This wall joins a measuring machine's cross beam to its left saddle, a welded aluminium box, and carries a drive.

Positions are (rearward, up) in mm from the middle of the beam's front tracks.

- Beam's end plate: M12 screws at (35, ±200), (150, ±165), (270, ±25); 16 mm dowels at (35, −20), (240, −110); 100 mm cable hole at (177, 0).
- Drive: M10 pivot screw at (432, −46), M8 screw at (613, −181). Its motor, within 49 mm of its axis, passes the wall at (536, −206). A key must reach a screw at (532, −148).
- The saddle's cables and air hose come through the beam's cable hole; motor lead with plug at (600, −40). The cable bundle at (320, 205) passes only the right saddle's wall.
- The saddle's bearings stand at −150 and 310 and carry 3.2 kN together.
- The drive pushes with 880 N, 125 mm off the wall.
- 15 a year.

Everything on this wall lies in one plane: beam joint, drive, cables. So it is one flat plate, laser-cut with all its openings, and the box's floor, lid and webs are welded to it.

- **Thickness:** 12 mm. It holds the full M10 and M8 threads, and with the box behind it takes the drive's 880 x 0.125 = 110 N m.
- **Outline:** 1130 mm long and 593 mm high. It reaches past the front bearing and behind the drive, with its lower front corner and both rear corners cut back.
- **Beam joint:** 13.5 mm holes give the M12 screws play to set the saddle square. The two dowel holes are cut at only 14 mm in wall and end plate, then opened and reamed to 16 mm together. Cut at 16 mm, they could stand 0.75 mm apart, which is the screws' play.
- **Motor:** a 100 mm hole passes it with its plug. A 20 mm notch at the hole's edge admits the key.
- **Cables:** holes of 100 and 30 mm. The 60 mm hole is drawn as in the right saddle's wall; nothing passes it here, and it can be left out.
- **Material:** 6061, weldable and light on a moving bridge.

The part in CadQuery (millimetres):

```python
"""Slave inner wall."""

import math
import cadquery as cq

BOTH = (-1, 1)
CLEAR = {3: 3.4, 4: 4.5, 5: 5.5, 6: 6.6, 8: 9, 10: 11, 12: 13.5, 24: 26}
TRACK_T = 3
BED_T = 3
TRACK_RISE = BED_T + TRACK_T
CROSS_HALF = 296
CROSS_INRADIUS = CROSS_HALF * math.tan(math.radians(30))
CROSS_Y = TRACK_RISE + CROSS_INRADIUS
WALL_X = 2050
END_SCREWS = [(y, z * s) for y, z in ((35, 200), (150, 165), (270, 25)) for s in BOTH]
END_DOWELS, END_DOWEL_D, CROSS_DUCT_D = [(35, -20), (240, -110)], 16, 100
MODULE = 1.5
PINION_TEETH = 26
PINION_R = MODULE * PINION_TEETH / 2
X_PINION, X_DRIVE_LEAN = (370, -66), 40
WALL_T = 12
WEDGE_ROOT = -30
SADDLE_TOP = 287
SADDLE_LID_Z = 248
SADDLE_BELLY = [(-60, -306), (680, -306), (770, -156), (770, 60), (575, SADDLE_LID_Z)]
SADDLE_NOSE = {1: [(-810, 256), (-875, 27)], -1: [(-360, 256), (-360, 40)]}
SADDLE_SHOULDER = (535, SADDLE_TOP)
CABLE_PORT = (320, 205)
CABLE_PORT_D = 60
LAY_U, MOTOR_U = 109.6, 217.1
ROLLER = (67, -41)
ROLLER_SLOT = 10
PLATE_HALF = 38
DRIVE_GAP = 8
SPACERS_U = (-62, 260)
MOTOR_PORT = (600, -40)
MOTOR_PORT_D = 30
PIVOTS = {"X": (35, 55), "Y": (-PINION_R, 62)}
MESH_SPRING = {"wire": 1.8, "outer": 14, "active_coils": 7, "free_length": 38, "fitted_length": 25}
SPRING_POST = 25
SPRING_POCKET = 4
POST = (SPACERS_U[1], PLATE_HALF + MESH_SPRING["fitted_length"] - 2 * SPRING_POCKET + SPRING_POST / 2)


def spot(place, point):
    return place.toWorldCoords(point).toTuple()


def tan(degrees):
    return math.tan(math.radians(degrees))


def x_drive_place(side):
    return cq.Plane(
        origin=(side * (WALL_X + WALL_T + DRIVE_GAP), *X_PINION),
        xDir=(0, 1, -tan(X_DRIVE_LEAN)),
        normal=(side, 0, 0),
    )


def saddle_outline(side):
    return [*SADDLE_BELLY, SADDLE_SHOULDER, (WEDGE_ROOT, SADDLE_TOP), *SADDLE_NOSE[side]]


side = -1
corners = saddle_outline(side)

motor, pivot, post, roller = [
    spot(x_drive_place(1), (u, v, 0))[1:]
    for u, v in ((MOTOR_U, 0), PIVOTS["X"], POST, (LAY_U + ROLLER[0], side * ROLLER[1]))
]
bores = ((END_SCREWS, CLEAR[12]), (END_DOWELS, END_DOWEL_D), ([(CROSS_Y, 0), motor], CROSS_DUCT_D), ([pivot], 10), ([post], 8),
         ([roller], 2 * ROLLER_SLOT), ([CABLE_PORT], CABLE_PORT_D), ([MOTOR_PORT], MOTOR_PORT_D))

wall = cq.Workplane("YZ", origin=(-WALL_T / 2, 0, 0)).polyline(corners).close().extrude(WALL_T)
for points, d in bores:
    wall = wall.pushPoints(points).circle(d / 2).cutBlind(WALL_T)

result = wall
```
